A battery box needs a contact that touches one AA cell's plus pole and passes the current to a soldered fuse leg. Measured from the cell's axis, with y toward the box's floor, the floor is at y = 7.4 and the open rim at −5.4. The plate goes in floor-first by hand, into a slot 0.45 mm wide with ends at x = ±5.55 and its mouth at y = −3.4. The fuse's leg, 0.5 mm thick, lies across the plate's back at y = −4.4 and is soldered there after fitting, with the iron coming from the open side. The box's cover lies at y = −8.1. Current reaches 0.73 A when the motor stalls. 50,000 a year are required.

Soldering after fitting sets the shape: the joint has to stand outside the slot, where an iron reaches it without melting the box. A tag 3.4 mm wide therefore runs down from the 11 mm plate to y = −6.1, still 2.0 mm from the cover. Its 1.5 mm hole lies at y = −4.4, 1.0 mm past the slot's mouth, right where the fuse's leg crosses. The narrow tag also slows the heat on its way to the plastic.

I stamp it from 0.4 mm DC01 steel and plate it with nickel, which solders well and keeps the contact clean. The tag's hole doubles as the pilot that locates the strip in the die.

A dimple on the axis, 0.8 mm high and 3 mm across, meets the cell. Teeth on both edges stand out 0.35 mm and bite into the slot's ends. Their long flanks lead in and their short ones hold.

The part in build123d (millimetres):

```python
"""Plus plate."""

import math
from build123d import *

BOX_HIGH = 18
BOX_FLOOR = 1.2
CELL_Z = 9.4
RIB_TOP = 6
PLATE_THICK = 0.4
PLATE_WIDE = 11
TAG_WIDE = 3.4
TAG_HOLE = 1.5
TAG_Z = 5
DIMPLE_D, DIMPLE_HIGH, COLLAR_HIGH, PLATE_R = 3, 0.8, 0.8, 0.4
TOOTH_AT, TOOTH_LONG, TOOTH_HIGH = 2, 2, 0.35  # on each edge of a plate, to bite into its slot
SPRING_D = 5.4
SPRING_WIRE = 0.5


def tan(degrees):
    return math.tan(math.radians(degrees))


FLOOR_Z = BOX_HIGH - BOX_FLOOR
COLLAR_D = SPRING_D - 2 * SPRING_WIRE + 0.08


def post(x, y, d, z0, z1, draft=0):
    """A round boss or core pin, d across at z0, which narrows by the draft on its way to z1."""
    place = Plane((x, y, z0), z_dir=(0, 0, z1 - z0))
    high = abs(z1 - z0)
    if draft:
        return Solid.make_cone(d / 2, d / 2 - high * tan(draft), high, place)
    return Solid.make_cylinder(d / 2, high, place)


PLATE_TOP = FLOOR_Z - CELL_Z
TAG_ROOT, TAG_HOLE_Y = RIB_TOP - CELL_Z, TAG_Z - CELL_Z


def toothed_edge(x):
    """A plate's edge up to its top; the tooth's long flank leads into the slot."""
    foot = PLATE_TOP - TOOTH_AT - TOOTH_LONG
    return [(x, foot - 1), (x + TOOTH_HIGH, foot), (x, foot + TOOTH_LONG), (x, PLATE_TOP)]


def tag_plate_outline():
    half, tag = PLATE_WIDE / 2, TAG_WIDE / 2
    right = [(tag, TAG_HOLE_Y - tag), (tag, TAG_ROOT), (half, TAG_ROOT), *toothed_edge(half)]
    return right + [(-x, y) for x, y in right[::-1]]


outline = tag_plate_outline()
dimple_x = 0
collar_x = None
tag = True

with BuildPart() as plate:
    with BuildSketch() as flat:
        Polygon(*outline, align=None)
        fillet(flat.vertices(), PLATE_R)
        if tag:
            with Locations((0, TAG_HOLE_Y)):
                Circle(TAG_HOLE / 2, mode=Mode.SUBTRACT)
    extrude(amount=PLATE_THICK)
    if dimple_x is not None:
        foot = DIMPLE_D + 2 * DIMPLE_HIGH
        add(post(dimple_x, 0, foot, PLATE_THICK, PLATE_THICK + DIMPLE_HIGH, 45))
        add(post(dimple_x, 0, foot, 0, DIMPLE_HIGH, 45), mode=Mode.SUBTRACT)
    if collar_x is not None:
        add(post(collar_x, 0, COLLAR_D, PLATE_THICK, PLATE_THICK + COLLAR_HIGH))
        add(post(collar_x, 0, COLLAR_D - PLATE_THICK, 0, PLATE_THICK + COLLAR_HIGH), mode=Mode.SUBTRACT)

result = plate.part
```
